Background: a stool seat for short sittings, with a thin cushion under a tight fabric cover. This part is the cushion's springy core, one per stool and 600 a year.

Heights are measured from the upper face of the seat board:

- The board is 368 x 290 mm with 6 mm corners, and is curved lengthwise on a 1,254 mm radius, hollow side up.
- The finished cover measures 374 x 295 mm outside, and the fabric is 0.8 mm thick. Its face is 8 mm up at the rim and 29 mm up over the crown, and drops to 26 mm where the seams cross.
- An 8 mm layer of soft wadding lies between core and cover.
- The cover must stay taut after the sitter gets up, and the board's edge must not be felt through it.
- A 90 kg sitter puts 883 N on the seat.

To keep the cover taut, the padding has to be thicker than its room. Over the crown there are 28.2 mm under the fabric. A 25 mm core plus 8 mm of wadding makes 33 mm, so the cover squeezes the two by about 5 mm, and by about 8 mm where the seams cross.

I cut the core from polyurethane slab, since 600 a year does not justify a mould. Slab is flexible enough to lie on the board's shallow curve. At 372 x 293 mm it overhangs the board by 2 mm at each end and 1.5 mm at each side, which covers the hard edge and still fits inside the fabric.

The top is rounded off toward the low rim: on a 120 mm radius over about the last 53 mm at the ends, and on 220 mm over about the last 78 mm at the sides. That leaves about 5 mm of foam at the rim.

Spread over the whole seat, 883 N is about 8 kPa. Whether 25 mm bottoms out under a real sitter has to be tried.

The model, in CadQuery:

```python
"""Foam."""

from math import asin, cos, sin
import cadquery as cq

WIDTH = 340
SADDLE_R = 1250
BOARD_CORNER = 6
BOARD_DROP = 4
FOAM_L, FOAM_W, FOAM_T = 372, 293, 25  # slab foam, which overhangs the board's edge
FOAM_END_ROUND, FOAM_SIDE_ROUND, FOAM_CREST = (64, 120), (93, 220), 25.5  # its top is rounded off to the rim: width and radius, the arcs' height

BOARD_R = SADDLE_R + BOARD_DROP
CREST_R = BOARD_R - FOAM_CREST
END_ANGLE = asin(FOAM_L / 2 / BOARD_R) - FOAM_END_ROUND[0] / BOARD_R

# the crest of a rounded edge; x points outward
FOAM_END = cq.Plane(
    origin=(CREST_R * sin(END_ANGLE), 0, BOARD_R - CREST_R * cos(END_ANGLE)),
    xDir=(cos(END_ANGLE), 0, sin(END_ANGLE)),
    normal=(0, -1, 0),
)
FOAM_SIDE = cq.Plane(
    origin=(0, FOAM_W / 2 - FOAM_SIDE_ROUND[0], FOAM_CREST),
    xDir=(0, 1, 0),
    normal=(1, 0, 0),
)


def layer(plan, depth, thickness):
    """A sheet of that outline, bent to the seat's curve, depth below the board's top."""
    sheet = (
        cq.Workplane("XZ", origin=(0, 0, BOARD_R))
        .circle(BOARD_R + depth + thickness)
        .circle(BOARD_R + depth)
        .extrude(WIDTH, both=True)
    )
    return sheet.intersect(plan)


def foam_waste(crest, width, radius):
    """The profile above a rounded edge's arc, from the crest outward."""
    reach = width + 3
    angle = asin(reach / radius)
    return (
        cq.Workplane(crest)
        .moveTo(0, 0)
        .threePointArc(
            (radius * sin(angle / 2), radius * cos(angle / 2) - radius),
            (reach, radius * cos(angle) - radius),
        )
        .lineTo(reach, FOAM_T)
        .lineTo(0, FOAM_T)
        .close()
    )


plan = cq.Workplane("XY").box(FOAM_L, FOAM_W, 200).edges("|Z").fillet(BOARD_CORNER)
end = foam_waste(FOAM_END, *FOAM_END_ROUND).extrude(WIDTH, both=True)
side = foam_waste(FOAM_SIDE, *FOAM_SIDE_ROUND).revolve(360, (0, CREST_R), (1, CREST_R))

foam = layer(plan, -FOAM_T, FOAM_T)
for turn in (0, 180):
    foam = foam.cut(end.rotate((0, 0, 0), (0, 0, 1), turn))
    foam = foam.cut(side.rotate((0, 0, 0), (0, 0, 1), turn))

result = foam
```
